Lamp frames hang in front of a door, each between two brackets, and are tilted to aim the lamp before their screws are tightened. Taking the front face of a door upright as datum, the frame's M8 pivot screw lies 45 mm in front of it and runs level, parallel to the door, while the upright's slot, which takes another M8 screw, lies 21 to 27 mm to the side of the frame's face, or of a spacer's face beside it, depending on the place. Each bracket carries 25 N and has to hold the frame against turning with 1.7 N m; the joint should also earth the frame, the bracket is in plain view indoors, and 120 are needed a year. Frame and upright are anodised aluminium, and both screws run into slot nuts whose teeth cut through the anodising. One upright carries two brackets, one above the other, 44 mm between centres.

Two faces at right angles, one against the upright and one against the frame, make this an angle. It is laser-cut from 4 mm S235 and bent once, with a 4 mm inner radius.

The leg is 60 mm long and 40 mm wide, with a 9 mm hole 45 mm from the upright. The foot is 42 mm long. Its slot, 15 by 9 mm and centred 24 mm from the heel, lets the screw stand anywhere from 21 to 27 mm, so one bracket fits all four places. Where two share an upright, 4 mm stay free between them.

The load works in the plane of the leg, its stiff direction: (25 N × 45 mm + 1,700 N mm) / (4 × 40²/6 mm³) = 2.6 MPa. The same moment twists the foot between heel and screw, which asks more: 3 × 2,825 N mm / (40 × 4² mm³) = 13 MPa, a tenth of the 135 MPa at which S235 yields in shear.

The bracket is tumbled and powder-coated. Toothed washers under the screw heads bite through the coat, which locks the tilt and, through the screws and the teeth of their nuts, makes the earth contact. The leg's free corners are rounded at 5 mm.

The part in build123d (millimetres):

```python
"""Upper bracket."""

from build123d import *

CLEAR = {4: 4.5, 5: 5.5, 6: 6.6, 8: 9}  # clearance holes
STRAP_T = 4  # thickness of the sheet
UPPER_PIVOT_Y = 45
BRACKET_H, BRACKET_FOOT, BRACKET_SLOT_AT, BRACKET_SLOT_L, BRACKET_NOSE = 40, 42, 24, 15, 15
Z = Vector(0, 0, 1)
CUT = Mode.SUBTRACT


def sheet_section(points, t, plane):
    """The section of a sheet whose one face runs through the points. The metal lies to the left; the inner bend radius is t."""
    face = [Vector(*p) for p in points]
    ways = [(b - a).normalized() for a, b in zip(face, face[1:])]
    lefts = [Z.cross(way) for way in ways]
    mitres = [lefts[0], *[(a + b) / (1 + a.dot(b)) for a, b in zip(lefts, lefts[1:])], lefts[-1]]
    back = [p + m * t for p, m in zip(face, mitres)]
    with BuildSketch(plane) as section:
        Polygon(*face, *reversed(back), align=None)
        for k, (a, b) in enumerate(zip(ways, ways[1:]), 1):
            outer, inner = (face[k], back[k]) if a.cross(b).Z > 0 else (back[k], face[k])
            fillet(section.vertices().sort_by_distance(inner)[0], t)
            fillet(section.vertices().sort_by_distance(outer)[0], 2 * t)
    return section.sketch


def angle_strap(reach, rise=0):
    """An angle with its heel on the z axis: a foot along x, and a leg along y with an eye at reach and rise."""
    with BuildPart() as strap:
        extrude(sheet_section([(0, reach + BRACKET_H), (0, 0), (BRACKET_FOOT, 0)], STRAP_T, Plane.XY), amount=rise + BRACKET_H, both=True)
        root, half = 5 * STRAP_T, BRACKET_H / 2
        with BuildSketch(Plane.YZ) as leg:
            if rise:
                with BuildLine():
                    Polyline((reach, rise + half), (root, half), (0, half), (0, -half), (root + half, -half), (reach + half, rise - half), (reach + half, rise + half), close=True)
                make_face()
            else:
                Rectangle(reach + BRACKET_NOSE, BRACKET_H, align=(Align.MIN, Align.CENTER))
            fillet(leg.vertices().group_by(Axis.X)[-1], 5)
            with Locations((reach, rise)):
                Circle(CLEAR[8] / 2, mode=CUT)
        extrude(amount=BRACKET_FOOT, mode=Mode.INTERSECT)
    return strap.part


reach = UPPER_PIVOT_Y
rise = 0
screw = 8
heights = (0,)

with BuildPart() as bracket:
    add(angle_strap(reach, rise))
    with BuildSketch(Plane.XZ):
        with Locations(*[(BRACKET_SLOT_AT, z) for z in heights]):
            SlotOverall(BRACKET_SLOT_L, CLEAR[screw])
    extrude(amount=-STRAP_T, mode=CUT)

result = bracket.part
```
